Mounting panel for the 480 V accessories of a transfer switch. It is fitted out on the bench, then hung flat on the inside of a cabinet door, with no access from behind. Positions (x, y) are from its centre.

- Door studs: M5 at (±146, ±125).
- Two transformers of 0.8 kg: M4 at x −125 and −45, y 48 and −98.
- Two small transformers: M4 at (−124, 103), (−70, 103), (−113, −52), (−113, 2).
- Contactor: M4 at (12, −1), (12, 71). Fuse block: M4 at (13, −123), (13, −47).
- Relay: M4 at (−87.8, −25), (−40.2, −25). Rectifier: M5 at (122, 48).
- Socket bracket: M4 at x 82 and 128, y ±123.
- Earth wires: M4 at (78, −100), (132, −60), (132, −44), in contact with bare metal.
- The units weigh 2.6 kg together. Indoors; 600 panels a year.

With the panel flat against the door, nothing may stand out behind it and every nut has to go on from the front. It is therefore drilled for self-clinching studs that press in flush: 21 holes of 4 mm and one of 5 mm. Steel DC01 is soft enough to flow round their heads, and 1.5 mm of it carries the 2.6 kg of units.

Laser cutting places all the holes in one set-up. The four holes for the door's M5 studs are 6 mm, so 1 mm of play takes up the difference between two separately made patterns.

The plate measures 310 × 278 mm, which leaves 9 mm beside the door studs and 14 mm above and below them. A lip 10 mm high runs along most of the lower edge. Relief slots 1.5 mm wide at its ends keep the bend from tearing the sheet.

Cut edges are brushed to 0.3 mm. The panel is powder coated with the studs and earthing spots masked, so the earth terminals touch steel.

The model, in OpenSCAD:

```openscad
// Accessory base.

$fn = 96;
eps = 0.01;

SHEET = 1.5;  // 16 gauge, bent at a radius of one thickness
BEND = 2 * SHEET;
EDGE_BREAK = 0.3;  // brushed onto the cut edges that hands and cables meet
PANEL_SIZE = [310, 278];
PANEL_LIP = [-130, 140, 10];  // from, to, height
PANEL_STUDS = [for (x = [-146, 146], y = [-125, 125]) [x, y]];
STEP_STUDS = [for (x = [82, 128], y = [-123, 123]) [x, y]];
TRANSFORMERS = [[-85, 48], [-85, -98]];
DIODES = [122, 48];
SENSORS = [[-97, 103, 0], [-113, -25, 90]];  // x, y, turn
RELAY = [-64, -25];
RELAY_PITCH = 47.6;
CONTACTOR = [12, 35];
FUSE_BLOCK = [13, -85];
TRANSFORMER_PITCH = 80;
SENSOR_PITCH = 54;
CONTACTOR_PITCH = 72;
FUSE_PITCH = 76;
PANEL_EARTH = [78, -100];
PANEL_BOND = [132, -60];
PANEL_LINK = [132, -44];

UNIT_STUDS = concat(
    [for (p = TRANSFORMERS, s = [-1, 1]) p + [s * TRANSFORMER_PITCH / 2, 0]],
    [for (p = SENSORS, s = [-1, 1])
        [p[0], p[1]] + s * SENSOR_PITCH / 2 * [cos(p[2]), sin(p[2])]],
    [for (s = [-1, 1]) CONTACTOR + [0, s * CONTACTOR_PITCH / 2]],
    [for (s = [-1, 1]) FUSE_BLOCK + [0, s * FUSE_PITCH / 2]]
);
RELAY_STUDS = [for (s = [-1, 1]) RELAY + [s * RELAY_PITCH / 2, 0]];
PANEL_STUDS_M4 = concat(STEP_STUDS, UNIT_STUDS, RELAY_STUDS,
                        [PANEL_EARTH, PANEL_BOND, PANEL_LINK]);

start = PANEL_LIP[0];
end = PANEL_LIP[1];
high = PANEL_LIP[2];
edge = -PANEL_SIZE[1] / 2;
lap = 2 * EDGE_BREAK;  // of the lip onto the plate, past the plate's broken edge
relief_travel = 2;


module holes(centres, d) {
    for (p = centres)
        translate([p[0], p[1], -eps])
            cylinder(h = SHEET + 2 * eps, d = d);
}

// A rounded plate with both rims broken.
module plate(size, t, radius = 2) {
    hull()
        for (x = [-1, 1], y = [-1, 1])
            translate([x * (size[0] / 2 - radius), y * (size[1] / 2 - radius), 0]) {
                cylinder(h = t, r = radius - EDGE_BREAK);
                translate([0, 0, EDGE_BREAK])
                    cylinder(h = t - 2 * EDGE_BREAK, r = radius);
            }
}

module relief_ends() {
    for (s = [-1, 1])
        translate([0, s * relief_travel / 2, 0])
            children();
}

// A bend relief slot, flared at both faces of the sheet.
module relief() {
    r = SHEET / 2;
    flare = EDGE_BREAK + eps;
    hull() relief_ends()
        translate([0, 0, -eps]) cylinder(h = SHEET + 2 * eps, r = r);
    hull() relief_ends()
        translate([0, 0, -eps]) cylinder(h = flare, r1 = r + flare, r2 = r);
    hull() relief_ends()
        translate([0, 0, SHEET - EDGE_BREAK]) cylinder(h = flare, r1 = r, r2 = r + flare);
}

// The region inside a bend of radius r, as far as the given height and lap.
module bend_area(r, top, lap) {
    polygon(concat(
        [for (k = [0:24]) let (a = 180 + k * 90 / 24) [edge + r * cos(a), BEND + r * sin(a)]],
        [[edge + lap, BEND - r], [edge + lap, top], [edge - r, top]]
    ));
}

module lip() {
    length = end - start;
    inner = BEND - SHEET;
    flare = EDGE_BREAK + eps;
    translate([(start + end) / 2, 0, 0])
        rotate([90, 0, 90])
            difference() {
                // outer face, with its rim broken
                hull() {
                    linear_extrude(length, center = true)
                        bend_area(BEND - EDGE_BREAK, high, lap);
                    linear_extrude(length - 2 * EDGE_BREAK, center = true)
                        bend_area(BEND, high - EDGE_BREAK, lap);
                }
                // inner face, flared along the top
                linear_extrude(length + 2 * eps, center = true) {
                    bend_area(inner, high + eps, lap + eps);
                    polygon([
                        [edge - inner, high - EDGE_BREAK],
                        [edge, high - EDGE_BREAK],
                        [edge, high + eps],
                        [edge - inner - flare, high + eps]
                    ]);
                }
                // inner face, flared at the ends
                for (side = [0, 1])
                    mirror([0, 0, side])
                        hull() {
                            translate([0, 0, length / 2])
                                linear_extrude(eps)
                                    bend_area(inner + EDGE_BREAK, high + eps, lap + eps);
                            translate([0, 0, length / 2 - EDGE_BREAK])
                                linear_extrude(eps)
                                    bend_area(inner, high + eps, lap + eps);
                        }
            }
}


union() {
    difference() {
        plate(PANEL_SIZE, SHEET);
        holes(PANEL_STUDS, 6);
        holes([DIODES], 5);
        holes(PANEL_STUDS_M4, 4);
        // bend reliefs
        for (x = [start - SHEET / 2, end + SHEET / 2])
            translate([x, edge, 0])
                relief();
    }
    lip();
}
```
